This gear drives one rotor of a twin concrete trowel from a greased gear row, 40 a year, at up to 136 rpm with 32 N m in work and 150 N m if a blade jams. It meshes with a 29-tooth gear at 106.25 mm or, on the other rotor, a 44-tooth gear at 125 mm, both of module 2.5, 20° and 20 mm wide, inside a case wall of 76 mm radius. Its shaft is 34 mm with an 8 × 7 × 22 mm key, and from the shaft's shoulder at height 0 the teeth run to 20 mm, a bearing's inner ring follows at 27 mm, and a 12 mm speed sensor looks down on the teeth from 21.5 mm at a radius of 68 mm. The two rotors' blades cross each other's circles and are held 45° apart through the keys and the gear row, so the keyway must be centred on a tooth.

Both centre distances ask for 56 teeth, so one gear serves both rotors. The tip diameter is 145 mm, 3.5 mm clear of the case.

A jammed blade puts 150 / 0.07 = 2,143 N on a tooth, or about 100 MPa at its root. The key is loaded harder: on its 14 mm of straight flank and 3 mm of height it presses with some 210 MPa. I choose 16MnCr5, turned, broached and hobbed, then case-hardened for wear. Hardening distorts the bore, so that is ground afterwards. The teeth are thinned by 0.15 mm for backlash. The hob is set to the broached keyway, so that a tooth stands over its middle on every gear.

A 50 mm hub rises 7 mm above the teeth to the bearing. It fills the 27 mm between shoulder and ring, gives the key its length and stays well inside the sensor's track. Six 22 mm holes on a 92 mm circle save about 0.36 kg and leave 10 mm of metal towards both hub and tooth roots.

The model, in build123d:

```python
"""Rotor gear."""

from math import acos, cos, pi, radians, sin, tan
from build123d import *

LEAD = 0.5
KEYS = {6: (6, 3.5, 2.8), 8: (7, 4, 3.3)}  # DIN 6885 by width: height, depth in the shaft, depth in the hub
MODULE, BACKLASH, GEAR_W, GEAR_Z = 2.5, 0.15, 20, 154
ROTOR_TEETH = 56
GEAR_BORE = 34
GEAR_HOLES = 22
GEAR_HOLE_PCD = 92
UPPER_BEARING_Z = 181
UP = (0, 0, 1)


def on(point, way=UP, across=None):
    """A frame at a point, with its z along way."""
    return Location(Plane(origin=point, x_dir=across, z_dir=way))


def spots(points, z=0, way=UP):
    return [on((x, y, z), way) for x, y in points]


def circle_of(pcd, count=4, start=45, centre=(0, 0)):
    turns = [radians(start + 360 * k / count) for k in range(count)]
    return [(centre[0] + pcd / 2 * cos(a), centre[1] + pcd / 2 * sin(a)) for a in turns]


def turned(*outline, axis=None, mode=Mode.ADD):
    """Revolves an outline of (diameter, z); a third number is a chamfer on that corner."""
    corners = [Vector(p[0] / 2, p[1]) for p in outline]
    points = []
    for k, (corner, given) in enumerate(zip(corners, outline)):
        neighbours = corners[k - 1], corners[(k + 1) % len(corners)]
        points += [corner + (other - corner).normalized() * given[2] for other in neighbours] if len(given) > 2 else [corner]
    with BuildPart() as body:
        with BuildSketch(Plane.XZ):
            Polygon(*points, align=None)
        revolve(axis=Axis.Z)
    with Locations(*(axis or [Location()])):
        add(body.part, mode=mode)


def block(x, y, z, radius=0, mode=Mode.ADD):
    """A block between the limits x, y and z, its upright edges rounded."""
    with BuildSketch(Plane.XY.offset(z[0])) as plan:
        with Locations((sum(x) / 2, sum(y) / 2)):
            RectangleRounded(x[1] - x[0], y[1] - y[0], radius) if radius else Rectangle(x[1] - x[0], y[1] - y[0])
    extrude(plan.sketch, z[1] - z[0], mode=mode)


def about(size):
    return -size / 2, size / 2


def drill(d, depth, frames, point=False):
    """Holes down the frames' -z: cut off square, or ending in the drill's point."""
    turned((0, 0), (d, 0), (d, -depth), (0, -depth - 0.3 * d * point), axis=frames, mode=Mode.SUBTRACT)


def keyway(width, bore, z):
    """DIN 6885 keyway on the +x side of a bore."""
    block((0, bore / 2 + KEYS[width][2]), about(width), z, mode=Mode.SUBTRACT)


def gear_face(teeth):
    """Involute spur gear, 20 degrees, with a tooth on +x."""
    pitch_r = MODULE * teeth / 2
    base, tip, root = pitch_r * cos(radians(20)), pitch_r + MODULE, pitch_r - 1.25 * MODULE

    def involute(r):
        pressure = acos(min(base / r, 1))
        return tan(pressure) - pressure

    def flank(r, middle, side):
        angle = middle + side * ((pi * MODULE / 2 - BACKLASH) / 2 / pitch_r + involute(pitch_r) - involute(r))
        return r * cos(angle), r * sin(angle)

    radii = [root + (tip - root) * k / 5 for k in range(6)]
    with BuildSketch() as face:
        with BuildLine():
            for k in range(teeth):
                middle = 2 * pi * k / teeth
                Spline(*[flank(r, middle, -1) for r in radii])
                RadiusArc(flank(tip, middle, -1), flank(tip, middle, 1), -tip)
                Spline(*[flank(r, middle, 1) for r in reversed(radii)])
                RadiusArc(flank(root, middle, 1), flank(root, middle + 2 * pi / teeth, -1), -root)
        make_face()
    return face.sketch


hub = UPPER_BEARING_Z - GEAR_Z
with BuildPart() as gear:
    extrude(gear_face(ROTOR_TEETH), GEAR_W)
    turned((0, GEAR_W), (50, GEAR_W), (50, hub, LEAD), (0, hub))
    turned((0, 0), (GEAR_BORE + 2, 0), (GEAR_BORE, 1), (GEAR_BORE, hub - LEAD), (GEAR_BORE + 2 * LEAD, hub), (0, hub), mode=Mode.SUBTRACT)
    drill(GEAR_HOLES, GEAR_W, spots(circle_of(GEAR_HOLE_PCD, 6, 30), GEAR_W))
    keyway(8, GEAR_BORE, (0, hub))

result = gear.part
```
